Design the fastener that clamps a side pod to the hull of an underwater vehicle and lets the pod's wires through. The same part also holds the tether's entry block.

Distances run outward from its seat inside the hull:
- The seat is a flat spot face 20 mm across, sunk into a round bore of 88 to 90 mm; its floor lies 45.2 mm from the hull's axis.
- A 14.5 mm clearance hole follows. The pod's M14 x 1 thread begins at 13.8 mm and its wall ends at 17.8 mm at one place and at 19 mm at the other, with a motor right behind it. The entry block's thread begins at 3.3 mm and is 18 mm deep.
- Plugs up to 10 mm across must pass through it.
- It is tightened to 10 N m with a socket on an angle drive, from the hull's open end.
- O-rings outside keep it dry. 1,000 a year.

Two jobs compete for the same 14 mm: the plugs want a big hole and the clamping wants metal. I bore it 10.5 mm. At 10 N m the pull is about 10 / (0.2 × 0.014) = 3.6 kN, and the 41 mm² left at the thread's root sees 86 MPa. 6061 takes that, and since the bolt stays dry it needs no coating.

The shank is 18.5 mm long, so it fills the pod's 4 mm of thread at the thinner place and stops short of the motor at the other. Its own thread starts 2.5 mm under the head, because the entry block's begins at 3.3 mm.

The head is 19.4 mm across, to sit in the spot face. A socket would foul the curved bore beside that recess, so a round collar 3.5 mm high lifts the 17 mm hexagon clear, and the socket covers all 6.5 mm of it. Both ends of the bore are chamfered for the wires. It is turned from bar and the hexagon milled.

The model, in build123d:

```python
"""Hollow bolt."""

from build123d import *

PORT_THREAD = 14
BOLT_L = 18.5
BOLT_AF = 17
BOLT_HEAD_D = 19.4
BOLT_HEAD = 10
BOLT_BORE = 10.5
BOLT_COLLAR = 3.5  # lifts the hexagon out of its spot face, so that a socket covers all of it clear of the hull's bore


def half_section(*corners, arcs=None):
    """Half section of a round piece from corners (diameter, z) or (diameter, z, chamfer); arcs: {corner: radius to the next}."""
    spots = [Vector(c[0] / 2, c[1]) for c in corners]
    with BuildSketch(Plane.XZ) as section:
        with BuildLine():
            ends = []
            for k, (corner, spot) in enumerate(zip(corners, spots)):
                cut = corner[2] if len(corner) > 2 else 0
                ends.append([spot + (spots[(k + way) % len(spots)] - spot).normalized() * cut for way in (-1, 1)])
            for k, (come, leave) in enumerate(ends):
                if come != leave:
                    Line(come, leave)
                following = ends[(k + 1) % len(ends)][0]
                if arcs and corners[k] in arcs:
                    RadiusArc(leave, following, arcs[corners[k]])
                else:
                    Line(leave, following)
        make_face()
    return section.sketch


def hexagon(across_flats, z=0, outside=0):
    """A hexagon, or with outside, what lies between it and a circle of that diameter."""
    with BuildSketch(Plane.XY.offset(z)) as sketch:
        if outside:
            Circle(outside / 2)
        RegularPolygon(across_flats / 2, 6, major_radius=False, mode=Mode.SUBTRACT if outside else Mode.ADD)
    return sketch.sketch


with BuildPart() as bolt:
    revolve(half_section((BOLT_BORE, -BOLT_HEAD, 0.4), (BOLT_HEAD_D, -BOLT_HEAD, 0.6), (BOLT_HEAD_D, 0), (PORT_THREAD, 0),
                         (PORT_THREAD, BOLT_L, 0.7), (BOLT_BORE, BOLT_L, 0.4)), Axis.Z)
    extrude(hexagon(BOLT_AF, -BOLT_COLLAR, outside=BOLT_HEAD_D + 5), -BOLT_HEAD, mode=Mode.SUBTRACT)

result = bolt.part
```
